- In a robot's wrist, loose cables lie under a worm gear. This part keeps them out of the gear.
- Datum: wheel axis, at mid-height of the wheel; z up, in mm.
- Moving parts above: worm along x at y 40, 19.8 across, lowest at z −9.9; wheel shaft's flange, 48 across, lowest at z −8.
- Support: a fixed round boss on the wheel axis, 49 across up to z −14 and 46 above that. Two gaps for cables, 13 mm wide, cut through it at 35 and 141°.
- Cables up to 4 mm thick lie below z −14.
- Room: beside the worm x −27 to 33, up to y 70.5, but only to 66 at two 7 mm screw bosses at x −10 and 28. Lower down x −53 to 42, up to y 16.5 on the left and 9 on the right; on the left the wall slopes from x −37, y 16.5 up to x −27, y 23. Below the axis a 103 mm circle, cut off at x 42, with 7 mm screw bosses at radius 50.5 and −35, −55, −75, −105 and −145°. The cutter leaves inside corners of 5.2 mm radius.
- Grease; no load but the cables' push. 40 a year.

The only space is between the cables at z −14 and the worm at −9.9, so the guard is a flat plate 1 mm thick. It rests on the boss's step, with its top at −13. That leaves 3.1 mm under the worm and 5 under the shaft's flange.

A 46.4 mm hole centres it on the boss's upper part with 0.2 mm of play all round. It is glued down, since only cables push on it.

The outline runs 1 mm inside the chamber's milled outline all round, bosses included. A tongue 58 mm wide runs under the worm to y 69.5, but only to 65 at the two screw bosses. Below, the plate widens to x −52 and 41, and its round bottom, 101 mm across, is notched for the lower bosses.

A plainer outline, with straight edges and large radii that keep off the bosses, wouldn't hold the cables down everywhere. Its edge would stop 7 mm short of the wall on the left, up to 8 between the lower bosses and 6.5 at the top, so a 4 mm cable could slip up past it and reach the gear. It can't pass a gap of 1 mm.

I cut it from 5052 sheet on the laser, which follows this outline at no extra cost. It needs no bends or threads, and is anodised.

The model, in build123d:

```python
"""Cable guard. Z = 0 is its underside, which lies at z -14 from the brief's datum; X and Y are the brief's."""

from math import radians, sin, tan
from build123d import *

GUARD_T = 1
WALL_GAP, CUTTER_R = 1, 5.2  # the guard's gap to the chamber's wall; the cutter that leaves the chamber's inside corners
BOSSES = [Pos(-10, 69.5), Pos(28, 69.5)] + [Rot(0, 0, a) * Pos(50.5, 0) for a in (-35, -55, -75, -105, -145)]


def outline(*corners, mode=Mode.ADD):
    """Sketches a polygon; a third number rounds that corner."""
    points, ends = [Vector(*c[:2]) for c in corners], []
    for k, corner in enumerate(corners):
        p, r = points[k], corner[2] if len(corner) > 2 else 0
        back, on = (points[k - 1] - p).normalized(), (points[(k + 1) % len(points)] - p).normalized()
        half = radians(back.get_angle(on)) / 2
        ends.append((p + back * r / tan(half), p + (back + on).normalized() * (r / sin(half) - r), p + on * r / tan(half)) if r else (p,))
    edges = [Edge.make_three_point_arc(*e) for e in ends if len(e) == 3]
    edges += [Edge.make_line(a[-1], b[0]) for a, b in zip(ends, ends[1:] + ends[:1]) if (a[-1] - b[0]).length > 1e-6]
    add(Face(Wire(edges)), mode=mode)


# The chamber in the wrist housing; the corners that its wall turns outward are rounded by 3
with BuildSketch() as chamber:
    Circle(51.5)
    outline((-54, 5), (54, 5), (54, 54), (-54, 54), mode=Mode.SUBTRACT)
    outline((-27, 70.5), (-27, 23, 3), (-37, 16.5, 3), (-53, 16.5), (-53, 0), (42, 0), (42, 9), (33, 9, 3), (33, 70.5))
    outline((42, -54), (54, -54), (54, 54), (42, 54), mode=Mode.SUBTRACT)
    with Locations(*BOSSES):
        Circle(3.5, mode=Mode.SUBTRACT)

# In to the path of the cutter's centre, and out again to just short of the wall that it leaves
cutter_path = chamber.sketch.faces()[0].outer_wire().offset_2d(-CUTTER_R)
guard_edge = cutter_path.offset_2d(CUTTER_R - WALL_GAP)

# Keeps the cables in the wrist housing off worm and wheel
with BuildPart() as part:
    with BuildSketch():
        add(Face(guard_edge))
        Circle(23.2, mode=Mode.SUBTRACT)
    extrude(amount=GUARD_T)

result = part.part
```
